Needed: a platform over the rear axle beam of a 300 kg transport robot, 100 a year. It carries electronics and stiffens the two lugs that hold the beam's pin. Datum: the rear chassis wall (y = 0, tail positive), centreline, floor plate top.

The lugs are 44 wide on the centreline, at y = 26.5 to 32.5 and 119.5 to 125.5, and end 65 up. Each is pushed up with 1.4 kN in a hard stop. The beam rocks below and needs that 65 clear; only its two rubber buffers, 30 across, fill the height and bear on the platform's underside at x ±50, y 76. With one caster on a 5 mm step, one buffer pushes up with 0.96 kN, and the two lugs together get that much less. The casters' openings reach 199 from the centreline; the floor plate's edge is at 213 or more.

M4 threads (x, y), with the units' feet 70 up:
- wheel driver -176.5 and -43.5, 53
- lift driver 64.5 and 175.5, 35
- relay 68.5 and 179.5, 96
- charge module -136.5 and -75.5, 115
- scanner bracket ±36, 117

The beam and casters need the whole middle free, so the platform must stand on its sides. I fold one 5 mm S235 sheet into a wide U, 416 across and 70 high. Its legs stand between the caster openings and the floor plate's edge, and 5 mm exactly fills the height between lugs and electronics.

It is 132 long, which covers the rear lug. Welded to the wall, it works as a cantilevered channel. If it carried both lugs alone, the moment at the wall would be 1.4 × 122.5 + 1.4 × 29.5 = 213 N m. On the whole section of about 14,000 mm³ that is only 15 MPa, but the lugs push at the middle of the sheet, far from its legs, and there the sheet itself bends. Spread at 45 degrees, the rear lug's 171.5 N m meets the wall over 44 + 2 × 122.5 = 289 mm, or 1,204 mm³: 142 MPa. The front lug's 41.3 N m, over 103 mm or 429 mm³, would add 96 MPa, and the sum of 238 MPa is the yield of S235. So the sheet can't carry both lugs alone.

The lugs' feet are also welded to the floor plate. It is 8 mm thick, so beside the wall it is (8/5)³ = 4.1 times as stiff, and leaves the sheet a fifth of the front lug's push, or 19 MPa. That makes 161 MPa, 1.46 times under yield, with no help counted at the rear lug.

A caster on a step is worse. The buffer's 0.96 × 76 = 73 N m meets the wall over 30 + 2 × 76 = 182 mm, or 758 mm³: 96 MPa. The lugs then push with 0.92 kN each, which makes 161 × 0.92 / 1.4 = 106 MPa. The sum is 202 MPa, only 1.16 times under yield.

The frame is stitch welded, and that isn't enough here: stitches over half the length would double the stress, far past yield. The sheet's weld to the wall must be changed to one that goes right through its thickness and runs unbroken over the middle 290 mm.

The ten M4 threads go straight into the sheet, with seven turns each, so no inserts or weld nuts are needed. Laser and brake make the part without tooling, and both bends have the same 12 mm inside radius.

CAD program (OpenSCAD, mm):

```openscad
// Rear bridge.

$fn = 96;
eps = 0.01;

GROUND = 25;
SIDES = [1, -1];  // left, right; or tail, nose
FLOOR_T = 8;
FLOOR_Z = GROUND + FLOOR_T;
WEB_T = 5;
BULKHEAD_Y = 204;
BULKHEAD_W = 416;
BRIDGE_Y = BULKHEAD_Y + WEB_T;
BRIDGE_L = 132;
BRIDGE_T = 8;
BRIDGE_R = 12;
REAR_BRIDGE_T = WEB_T;
CASTER_H = 95;
BRIDGE_Z = CASTER_H + BRIDGE_T;
SCANNER_Y = 330;
STAND_SCREWS = 72;
STAND_FOOT = 4;
WHEEL_DRIVER_AT = [-110, 262];
WHEEL_DRIVER_HOLES = [133, 0];
LIFT_DRIVER_AT = [120, 244];
LIFT_DRIVER_HOLES = [111, 0];
RELAY_AT = [124, 305];
RELAY_HOLES = [111, 0];
CHARGE_AT = [-106, 324];
CHARGE_HOLES = [61, 0];

// The corners of a rectangle about a point; two points if a side is 0.
function grid(size, at = [0, 0]) = [
    for (i = size[0] == 0 ? [0] : SIDES, j = size[1] == 0 ? [0] : SIDES)
        at + [i * size[0] / 2, j * size[1] / 2]
];

REAR_UNIT_SCREWS = concat(
    grid(WHEEL_DRIVER_HOLES, WHEEL_DRIVER_AT),
    grid(LIFT_DRIVER_HOLES, LIFT_DRIVER_AT),
    grid(RELAY_HOLES, RELAY_AT),
    grid(CHARGE_HOLES, CHARGE_AT)
);

// Plain holes, down from the height z at each point.
module holes(points, z, d, depth) {
    for (p = points)
        translate([p[0], p[1], z - depth - eps])
            cylinder(d = d, h = depth + 2 * eps);
}

// A rectangle from the height low up to h, with round upper corners.
module arch(w, h, r, low = 0) {
    hull() {
        translate([-w / 2, low])
            square([w, h - r - low]);
        for (i = SIDES)
            translate([i * (w / 2 - r), h - r])
                circle(r);
    }
}

// The section of a bent sheet, from its outer size and inner radius.
module bent(w, h, t, r) {
    difference() {
        arch(w, h, r + t);
        arch(w - 2 * t, h - t, r, -eps);
    }
}

// Points of the robot's plan, on a bridge whose y = 0 lies on its bulkhead.
function on_bridge(points) = [for (p = points) p - [0, BRIDGE_Y]];

// It carries the drivers over the rear beam, and ties the beam's lugs to the bulkhead.
module rear_bridge() {
    h = BRIDGE_Z - FLOOR_Z;
    t = REAR_BRIDGE_T;
    difference() {
        translate([0, BRIDGE_L, 0])
            rotate([90, 0, 0])
                linear_extrude(BRIDGE_L)
                    bent(BULKHEAD_W, h, t, BRIDGE_R);
        holes(on_bridge(concat(
            REAR_UNIT_SCREWS,
            grid([STAND_SCREWS, 0], [0, SCANNER_Y - STAND_FOOT])
        )), h, 4, t);
    }
}

rear_bridge();
```
